- One half of a two-piece link that pulls a prosthetic finger shut, but folds when the finger is knocked from behind.
- Datum: axis of the lower pin, 3.0 mm across, in a sliding nut. It is a plain PEEK pin, the finger's fuse, which shears when the finger is forced open. The nut's slot is 3.2 mm wide, with its floor 2.6 mm below the pin and its top 2.8 mm above.
- The fold pin, 2.0 mm, is held in the fork of the other half: 11 mm above the datum and 0.5 mm toward the palm. The fork's gap is 2.1 mm.
- Two faces in the fork act as stops, each 2.2 mm from the fold pin. One, rising 30° toward the palm and ending 3.27 mm out, must stop the link when it is pulled; the other stops it when folded by 115°.
- Pull: 270 N working, 560 N held, 830 N at worst.
- Greased pivots; 1,000 a year.

The fold pin stands 0.5 mm off the line of pull, so a push always folds the link the same way. A pull tries to straighten it, and something must resist that. I give the tongue a heel, a corner 3.4 mm out along the sloping stop. The fork's face ends just short of that corner, at 3.27 mm, so even at 830 N the heel carries only 830 x 0.5/3.27 = 127 N. The tongue's straight back meets the other stop at 115°.

The tongue is 2 mm thick for the 2.1 mm fork, and the body 3 mm for the nut's slot. Behind the tongue the shoulders fall away to clear the folded fork. The upper eye is the weakest section: (4.4 - 2.05) x 2 = 4.7 mm², or 177 MPa on average at 830 N. As the pull passes 0.5 mm behind the pin's centre, the rear wall, 1.175 x 2 = 2.35 mm², takes more than half of it: 830 x (0.5 + 0.5/3.225) = 544 N, or 231 MPa. Half-hard brass, which typically yields at about 310 MPa, bears that.

C360 mills quickly and, greased, runs well on the steel fold pin and on the PEEK pin. Both holes are reamed 0.05 mm over their pins. A low ridge crosses both sides above the nut.

The part in build123d (millimetres):

```python
"""Lower link. The origin is on the fold pin's axis, z up and the palm at -y; the brief's datum, the lower pin, lies 11 mm below and 0.5 mm away from the palm."""

import math
from build123d import *

PIN = 2
PIN_PLAY = 0.05
SHEAR_PIN = 3
LOWER_LINK = 11
LINK_EYES = (2, 2.2, 2.4)
LINK_WIDE = 3
TONGUE = 2
LINK_RIDGE = (-6, 4.5, 0.8)  # across both sides of the lower link: place, width over both, crest
KNEE, HEEL_SLOPE = 0.5, 30  # the fold pin stands past dead centre, where a heel on the tongue holds it
CUT, KEEP = Mode.SUBTRACT, Mode.INTERSECT
SIDE = Plane((0, 0, 0), x_dir=(0, -1, 0), z_dir=(-1, 0, 0))


def polar(r, angle, centre=(0, 0)):
    return centre[0] + r * math.cos(math.radians(angle)), centre[1] + r * math.sin(math.radians(angle))


def closed(turns):
    """A face from corners, each one point or the three of an arc."""
    edges = []
    for here, after in zip(turns, turns[1:] + turns[:1]):
        if len(here) == 3:
            edges.append(Edge.make_three_point_arc(*here))
        if (after[0] - here[-1]).length > 1e-6:
            edges.append(Edge.make_line(here[-1], after[0]))
    face = Face(Wire(edges))
    return face if face.normal_at().Z > 0 else -face


def outline(*corners):
    """A polygon of corners (x, y), or (x, y, radius) where they are rounded."""
    points, turns = [Vector(*c[:2]) for c in corners], []
    for k, (p, corner) in enumerate(zip(points, corners)):
        a, b = (points[k - 1] - p).normalized(), (points[(k + 1) % len(points)] - p).normalized()
        r, half = (*corner, 0)[2], math.radians(a.get_angle(b)) / 2
        turns.append([p + a * (r / math.tan(half)), p + (a + b).normalized() * (r / math.sin(half) - r), p + b * (r / math.tan(half))] if r else [p])
    return closed(turns)


def wrap(*circles):
    """The outline of a band laid anticlockwise round circles (x, y, r); it passes inside those with a negative radius."""
    normals = [math.degrees(math.atan2(b[1] - a[1], b[0] - a[0]) - math.acos((a[2] - b[2]) / math.dist(a[:2], b[:2]))) for a, b in zip(circles, circles[1:] + circles[:1])]
    turns = []
    for k, (x, y, r) in enumerate(circles):
        sweep_angle = (normals[k] - normals[k - 1]) % 360 - 360 * (r < 0)
        turns.append([Vector(*polar(r, normals[k - 1] + sweep_angle * t, (x, y))) for t in ((0, 0.5, 1) if r else (0,))])
    return closed(turns)


def across(x):
    """The side plane at x; it extrudes toward -x."""
    return SIDE.offset(-x)


def rod(d, start, end):
    way = Vector(end) - Vector(start)
    return Solid.make_cylinder(d / 2, way.length, Plane(start, z_dir=way))


def cross_hole(d, p, x=(-20, 20)):
    return rod(d, (x[0], -p[0], p[1]), (x[1], -p[0], p[1]))


def heel(along, pin=(0, 0)):
    """A point of the sloping face on which the tongue's heel stops in the fork."""
    return polar(along, HEEL_SLOPE, polar(LINK_EYES[1], HEEL_SLOPE + 90, pin))


pin, r, (at, over, crest) = (-KNEE, -LOWER_LINK), LINK_EYES[1], LINK_RIDGE
foot = (crest + over - LINK_WIDE) / 2
half = [(LINK_WIDE / 2, -15), (LINK_WIDE / 2, at - foot), (over / 2, at - crest / 2), (over / 2, at + crest / 2), (LINK_WIDE / 2, at + foot), (LINK_WIDE / 2, 5)]
with BuildPart() as link:
    extrude(SIDE * wrap((0, 0, r), (-r - 3.1, -6.5, -3.1), (*pin, LINK_EYES[2]), (4.1, -5.6, -3.1), (0, 0, r), (*heel(3.4), 0)), 3, both=True)
    extrude(Plane.XZ * outline(*half, *[(-x, v) for x, v in half[::-1]]), 5, both=True, mode=KEEP)
    for x in (TONGUE / 2 + 1, -TONGUE / 2):  # the shoulders fall away behind, clear of the folded fork
        extrude(across(x) * outline((3, -r), (3, 5), (-3, 5), (-3, -r - 2), (0.5, -r)), 1, mode=CUT)
    add([cross_hole(PIN + PIN_PLAY, (0, 0)), cross_hole(SHEAR_PIN + PIN_PLAY, pin)], mode=CUT)

result = link.part
```
